- Job: carries one motor of a quadcopter, and its three leads inside. 480 a year.
- Datum: the inner end, which butts on a shoulder in the hub.
- Hub: 20.1 mm bores hold the first 70 mm. An M4 bolt crosses level at 16 mm and an M3 bolt at 38 mm.
- A liner, 17.5 mm outside, slides into the inner end. Its 2.6 mm catch clicks into the top wall at 8 mm.
- Motor axis at 272 mm. Two clamps, 8 mm wide with 20.1 mm bores, sit at 246 and 298 mm. Each has 2.9 mm pegs entering from above and below, which set the motor upright.
- The leads enter from above at 256.5 mm through a grommet for a 10 mm hole.
- Load at the motor axis: 27 N upward in flight, 62 N downward on a hard landing.
- Low cost matters more than the last few grams.

The bores fix the outside at 20 mm. From the hub's mouth to the motor axis is 202 mm, so a landing's 62 N bends the tube with 12.5 N m. A 1 mm wall gives a section modulus of 270 mm³ and a stress of 46 MPa, and in flight the end rises about 0.4 mm. It also leaves an 18 mm bore for the liner and leads.

Carbon would save about 20 g, but 6061-T6 tube is cheaper and only needs sawing to 302 mm and drilling. That length ends flush with the outer clamp.

All holes are drilled in one jig, because the cross bolts and the pegs together decide whether the motor stands upright. The bolt holes, 4.2 and 3.2 mm, run level through the sides, where lift causes no bending stress. The 10 mm lead hole lies between the clamps, where little bending is left. Ends and holes are deburred to protect the leads, then the tube is anodised black.

The part in CadQuery (millimetres):

```python
"""Arm tube. It lies along x with z up; its inner end, the datum, is at x = -32."""

import cadquery as cq

M3_PLATE = 3.2
M4_JIG = 4.2  # drilled in both pieces that the bolt joins, measured from the faces that butt
MOTOR_X = 240
ARM_D, ARM_WALL, ARM_START, ARM_L = 20, 1, -32, 302
ROOT_BOLT = (-16, 0)
CROSS_BOLT = (6, 0)
CATCH_X = -24
CLAMP_X = 26
PEG_HOLE = 3
LEAD_X = -15.5
LEAD_HOLE = 10
SIDES = (1, -1)

LEAD_STATION = MOTOR_X + LEAD_X
PEG_STATIONS = [MOTOR_X + s * CLAMP_X for s in SIDES]
ARM_CROSS_HOLES = ((ROOT_BOLT, M4_JIG), (CROSS_BOLT, M3_PLATE))

tube = (
    cq.Workplane("YZ", origin=(ARM_START, 0, 0))
    .circle(ARM_D / 2)
    .circle(ARM_D / 2 - ARM_WALL)
    .extrude(ARM_L)
)
tube = tube.cut(cq.Workplane("XY").center(LEAD_STATION, 0).circle(LEAD_HOLE / 2).extrude(ARM_D))
tube = tube.cut(cq.Workplane("XY").center(CATCH_X, 0).circle(PEG_HOLE / 2).extrude(ARM_D))
tube = tube.cut(
    cq.Workplane("XY")
    .pushPoints([(x, 0) for x in PEG_STATIONS])
    .circle(PEG_HOLE / 2)
    .extrude(ARM_D, both=True)
)
for point, d in ARM_CROSS_HOLES:
    tube = tube.cut(cq.Workplane("XZ").center(*point).circle(d / 2).extrude(ARM_D, both=True))

result = tube
```
